The last gear wheel in a side-brush gearbox turns the output shaft at 300 rpm, a third of the speed of the acetal pinion that drives it. That pinion has 14 teeth of module 0.5, 20°, shifted by +0.3, and runs 14 mm from the shaft's axis; moulded housings may let the centres open by 0.3 mm. The wheel sits on a 3.5 mm knurl, 3.1 mm long, of a hardened steel shaft, in a room 22.6 mm across and 3.6 mm high. A jammed brush stalls it at 243 N mm, and 500,000 are needed yearly.

The 3:1 ratio on a 14-tooth pinion sets 42 teeth. They are shifted by -0.3 to match the pinion and made 0.1 mm longer at the tip, which keeps a contact ratio of 1.1 when the centres open by 0.3 mm.

Stalled, the teeth carry 243 / 10.5 = 23 N. Over a 3 mm face, with a form factor of 0.35, that is 44 MPa. Glass-filled nylon has the strength for it and runs well on acetal.

The wheel is injection moulded over the knurl, so it needs no key or press fit. The stall torque shears the plastic round the knurl at 243 / 1.75 / (π × 3.5 × 3) = 4 MPa.

It is cored from above to a 1.6 mm web, between a 7.6 mm hub and a rim 1.4 mm thick under the teeth. That keeps the sections near one thickness, so the rim shrinks evenly. The tip diameter is 21.9 mm.

The part in CadQuery (millimetres):

```python
"""Pivot wheel."""

import math
import cadquery as cq


def polar(radius, angle):
    return (radius * math.cos(math.radians(angle)), radius * math.sin(math.radians(angle)))


WALL = 1.4
MODULE = 0.5
PRESSURE_ANGLE = 20
BACKLASH = 0.1
SHIFT = 0.3
FACE = 3.0
WEB = 1.6
ROOT_ROUND = 0.3
LONG_TIP = 0.1  # of the wheels that run on a small pinion: contact ratio 1.1 with the centres 0.3 too far apart
WHEEL_TEETH = 42
KNURL_D = 3.5


def root_radius(teeth, shift=0.0, module=MODULE):
    return module * (teeth / 2 - 1.25 + shift) - (LONG_TIP if shift > 0 else 0)


def tip_radius(teeth, shift=0.0, module=MODULE):
    return module * (teeth / 2 + 1 + shift) + (LONG_TIP if shift < 0 else 0)


def gear_outline(teeth, shift=0.0, module=MODULE):
    """Involute teeth with round roots, the first on +x, each thinned by half of the backlash."""
    alpha, pitch = math.radians(PRESSURE_ANGLE), module * teeth / 2
    root, tip, base = root_radius(teeth, shift, module), tip_radius(teeth, shift, module), pitch * math.cos(alpha)
    foot = root + ROOT_ROUND * module

    def half_tooth(radius):
        pressure = math.acos(min(base / radius, 1))
        at_pitch = (math.pi / 2 + 2 * shift * math.tan(alpha)) / teeth - BACKLASH / (4 * pitch)
        return math.degrees(at_pitch + math.tan(alpha) - alpha - math.tan(pressure) + pressure)

    radii = [foot + (tip - foot) * k / 5 for k in range(6)]
    step = 360 / teeth
    outline = cq.Workplane("XY").moveTo(*polar(foot, -half_tooth(foot)))
    for angle in (k * step for k in range(teeth)):
        outline = (
            outline
            .spline([polar(r, angle - half_tooth(r)) for r in radii[1:]], includeCurrent=True)
            .threePointArc(polar(tip, angle), polar(tip, angle + half_tooth(tip)))
            .spline([polar(r, angle + half_tooth(r)) for r in reversed(radii[:-1])], includeCurrent=True)
            .threePointArc(polar(root, angle + step / 2), polar(foot, angle + step - half_tooth(foot)))
        )
    return outline.close()


def webbed_wheel(teeth, hub_d, shift=0.0):
    """A wheel that is cored from above between its hub and its rim."""
    core = (
        cq.Workplane("XY", origin=(0, 0, WEB))
        .circle(root_radius(teeth, shift) - WALL)
        .circle(hub_d / 2)
        .extrude(FACE - WEB)
    )
    return gear_outline(teeth, shift).extrude(FACE).cut(core)


bore = cq.Workplane("XY").circle(KNURL_D / 2).extrude(FACE)

result = webbed_wheel(WHEEL_TEETH, 7.6, -SHIFT).cut(bore)
```
